- Underside of a 55 kg walking robot's left shoe, between its metal foot plate and a rubber tread.
- Datum: underside of the foot plate, at the middle ankle screw; x outward, y forward.
- Foot plate: 7 mm thick, up to 80 mm wide, from y = −62 to 164. Three M6 screw heads, 10 mm across and 6 mm high, hang below it at y = 28, 0 and −30.
- Four M3 × 16 screws come from below at (±32, 130) and (±27, −34). They pass sole and plate and need 5 mm of thread in the shoe's upper.
- Tread: bonded on, its top 8 mm below the datum. It is flat, up to 96 mm wide, and reaches from y = −66 to 175.
- The upper's edge lies 11.3 mm above the datum, and arches to about 26 mm at the toe. The shoe reaches from y = −72 to 190 and from x = −53 to 64.
- The toe gets kicked against steps. The sole must look like part of a shoe.
- 50 a year.

Between plate and tread there are 8 mm, and I fill them: a solid floor passes the weight on in plain compression. The tread needs a flat face to bond to, and the shoe's curve alone would give it one only in the middle: it lifts off the tread by about 1.8 mm at the sides and almost 3 mm at the heel. So the floor has a flat pad of the tread's outline, 4 mm thick, with its underside 8 mm below the datum and the screws' holes carried through it. The form is a shoe's, curved all round, so it is printed in PA12 and painted.

The M6 heads sink into three 12 mm holes through the floor, so the plate lies flat. The M3 screws get 6.2 mm counterbores that leave 4 mm of floor under their heads. With the 7 mm plate that makes 11 mm, and a 16 mm screw has its 5 mm of thread left.

Round the plate a 2.2 mm rim rises to 11 mm above the datum, 0.3 mm short of the upper, and hides the metal. At the toe the rim climbs into the upper's arch as a bumper, so a kick marks the sole and not the upper. A bumper only as thick as the rim would be too weak for that: a kick with the robot's own weight, 540 N, 14 mm above the floor would bend a 60 mm width of it at 540 × 14 / (60 × 2.2² / 6) = 156 MPa, and printed PA12 breaks at about 48 MPa. So the toe is solid from y = 165, 1 mm in front of the plate, to the bumper's face, up to the bumper's top edge. It passes the kick on to the 8 mm floor, 18 mm above that floor's middle, and bends a 60 mm width of it at 540 × 18 / (60 × 8² / 6) = 15 MPa.

The part in CadQuery (millimetres):

```python
"""Left sole. z = 0 is the ground and the toes point along -y; the brief's datum lies at (0, 10, 11)."""

import math
import cadquery as cq

LEG_Y = 10                                     # y of the middle ankle screw
CLEAR = {2: 2.4, 2.5: 2.9, 3: 3.4, 4: 4.5, 5: 5.5, 6: 6.6}
TREAD, FOOT_PLATE_Z, FOOT_PLATE, SOLE_TOP = 3, 11, 7, 22
CLEVIS_SCREWS, SHOE_POSTS = (-28, 0, 30), ((-32, -120), (32, -120), (-27, 44), (27, 44))
WALL = 2.2
SHOE = [(-82, -40, 40, 3, 92, (5, 2.8), 20), (-30, -46, 47, 3, 112, (5, 3.0), 20), (10, -49, 53, 3, 124, (5, 2.3), 20), (50, -52, 58, 3, 112, (5, 1.9), 20),
        (76, -53, 61, 3, 89, (5, 2.1), 20), (104, -52, 64, 3, 72, (5, 2.4), 20), (180, -49, 64, 3, 61, (5, 2.6), 20)]
SHOE_HEEL, SHOE_TOE = (36, 0.3), (50, 0.3)
INSERT = 5
COVER_SCREW = 16
FAR = 2000


def polar(radius, angle, centre=(0, 0)):
    return centre[0] + radius * math.cos(math.radians(angle)), centre[1] + radius * math.sin(math.radians(angle))


def belt(circles, level):
    """An outline at a level, drawn taut round circles (u, v, radius), given anticlockwise."""
    def normal(a, b):
        return math.degrees(math.atan2(b[1] - a[1], b[0] - a[0]) - math.acos((a[2] - b[2]) / math.dist(a[:2], b[:2])))
    path = cq.Workplane("XY", origin=(0, 0, level))
    for k, c in enumerate(circles):
        start, end = normal(circles[k - 1], c), normal(c, circles[(k + 1) % len(circles)])
        first, middle, last = (polar(c[2], start + f * ((end - start) % 360), c) for f in (0, 0.5, 1))
        path = path.lineTo(*first) if k else path.moveTo(*first)
        path = path.threePointArc(middle, last)
    return path.close()


def holes(start, end, diameter, spots):
    """Round pins along z, to cut holes with."""
    return cq.Workplane("XY", origin=(0, 0, start)).pushPoints(spots).circle(diameter / 2).extrude(end - start)


def section(x, y0, y1, z0, z1, n, mid):
    """The outline across a row, x toward the toes: y0 to y1 wide at mid, z0 to z1 deep. n: 2 an ellipse, 3 full, 6 nearly square."""
    y, half, edges = (y0 + y1) / 2, (y1 - y0) / 2, []
    for high, power in zip((z0 - mid, z1 - mid), n):
        turns = [k * math.pi / 200 for k in range(201)]
        rise = [abs(math.sin(t)) ** (2 / power) if 0 < k < 200 else 0 for k, t in enumerate(turns)]
        fine = [(y + half * math.copysign(abs(math.cos(t)) ** (2 / power), math.cos(t)), mid + high * r) for t, r in zip(turns, rise)]
        run = [0]
        for a, b in zip(fine, fine[1:]):
            run.append(run[-1] + math.dist(a, b))
        fine = [cq.Vector(across, -x, up) for across, up in fine]
        points = [fine[0]]
        for k in range(1, 12):
            s = run[-1] * k / 12
            i = sum(r <= s for r in run) - 1
            points.append(fine[i] + (fine[i + 1] - fine[i]) * ((s - run[i]) / (run[i + 1] - run[i])))
        points.append(fine[-1])
        ways = [cq.Vector(0, 0, way * math.copysign(run[-1] / 12, high)) for way in (1, -1)]
        edges.append(cq.Edge.makeSpline(points, tangents=ways, parameters=list(range(13)), scale=False))
    return cq.Wire.assembleEdges(edges)


def rounded(row, depth, power):
    """Rows that close an end over depth: power 1 gives a dome, a small power a barrel."""
    x, y0, y1, z0, z1, n0, n1, mid = row
    y = (y0 + y1) / 2
    return [(x + depth * (1 - math.sqrt(1 - f * f)), y + (y0 - y) * f, y + (y1 - y) * f, mid + (z0 - mid) * f ** power, mid + (z1 - mid) * f ** power, n0, n1, mid)
            for f in (0.12, 0.2, 0.3, 0.4, 0.5, 0.6, 0.7, 0.8, 0.87, 0.93, 0.97, 0.99, 1)]


def even(rows, count=32):
    """Rows at even steps, on curves that pass through the given ones and never overshoot them."""
    steps = [math.hypot(b[0] - a[0], max(abs(v - u) for u, v in zip(a[1:5], b[1:5]))) for a, b in zip(rows, rows[1:])]
    rates = [[(v - u) / h for u, v in zip(a, b)] for a, b, h in zip(rows, rows[1:], steps)]
    slopes = [rates[0], *([2 * p * q / (p + q) if p * q > 0 else 0 for p, q in zip(a, b)] for a, b in zip(rates, rates[1:])), rates[-1]]
    out = []
    for i in range(count):
        s, k = i * sum(steps) / (count - 1), 0
        while k < len(steps) - 1 and s > steps[k]:
            s, k = s - steps[k], k + 1
        t, h = s / steps[k], steps[k]
        out.append([(1 + 2 * t) * (1 - t) ** 2 * a + t * (1 - t) ** 2 * h * p + t * t * (3 - 2 * t) * b + t * t * (t - 1) * h * q
                    for a, b, p, q in zip(rows[k], rows[k + 1], slopes[k], slopes[k + 1])])
    return out


def body(rows, wall, start, end):
    """A smooth solid through rows. start, end: (depth, power) rounds that end. With wall: the room inside."""
    rows = [(*r[:5], *r[5], r[6]) for r in rows]
    near = [(rows[max(k - 1, 0)], rows[min(k + 1, len(rows) - 1)]) for k in range(len(rows))]
    rows = [(r[0], *(r[i] + wall * math.hypot(1, (b[i] - a[i]) / (b[0] - a[0])) * (1 if i % 2 else -1) for i in range(1, 5)), *r[5:]) for r, (a, b) in zip(rows, near)]
    for way, (depth, power) in ((1, start), (-1, end)):
        first, *rest = rows[::way]
        first = (first[0] + way * wall, *first[1:])
        rows = (rounded(first, way * (depth - wall), power) + rest)[::way]
    return cq.Workplane(obj=cq.Solid.makeLoft([section(*r[:5], r[5:7], r[7]) for r in even(rows)]))


SEAT_Y = COVER_SCREW - INSERT       # from the upper's posts, on top of the foot plate, down to the heads of their screws


def shoe_body(wall):
    return body(SHOE, wall, SHOE_HEEL, SHOE_TOE)


def welt():
    """All that lies under the seam between sole and upper, with the toe's bumper."""
    under = cq.Workplane("XY").box(200, 400, SOLE_TOP + 10, centered=False).translate((-100, -250, -10))
    nearest = cq.selectors.NearestToPointSelector
    bumper = (
        cq.Workplane("XZ", origin=(0, -150, 0))
        .polyline([(-34, 10), (52, 10), (52, SOLE_TOP - 1), (42, SOLE_TOP - 1), (9, 42), (-24, SOLE_TOP - 1), (-34, SOLE_TOP - 1)])
        .close()
        .extrude(100)
        .edges(nearest((42, -200, SOLE_TOP - 1)) + nearest((-24, -200, SOLE_TOP - 1)))
        .fillet(10)
        .edges(nearest((9, -200, 42)))
        .fillet(30)
    )
    return under.union(bumper)


def make_left_sole():
    sole = shoe_body(0).intersect(welt())
    room = cq.Workplane("XY").box(200, 300, 100, centered=False).translate((-100, -155, FOOT_PLATE_Z))
    sole = sole.cut(room.intersect(shoe_body(WALL)))       # room for the foot plate; in front of it the toe stays solid
    sole = sole.cut(cq.Workplane("XY", origin=(0, 0, -10)).rect(2 * FAR, 2 * FAR).extrude(TREAD + 11))       # the pad fills the last millimetre again
    pad = belt([(0, 40, 36), (-16, -70, 28), (-10, -135, 30), (24, -135, 30), (24, -70, 28)], TREAD).extrude(4)
    sole = sole.union(pad)       # flat pad of the tread's outline
    sole = sole.cut(holes(0, FOOT_PLATE_Z, 12, [(0, LEG_Y + y) for y in CLEVIS_SCREWS]))
    sole = sole.cut(holes(0, FOOT_PLATE_Z, CLEAR[3], SHOE_POSTS))
    return sole.cut(holes(0, FOOT_PLATE_Z + FOOT_PLATE - SEAT_Y, 6.2, SHOE_POSTS))


result = make_left_sole()
```
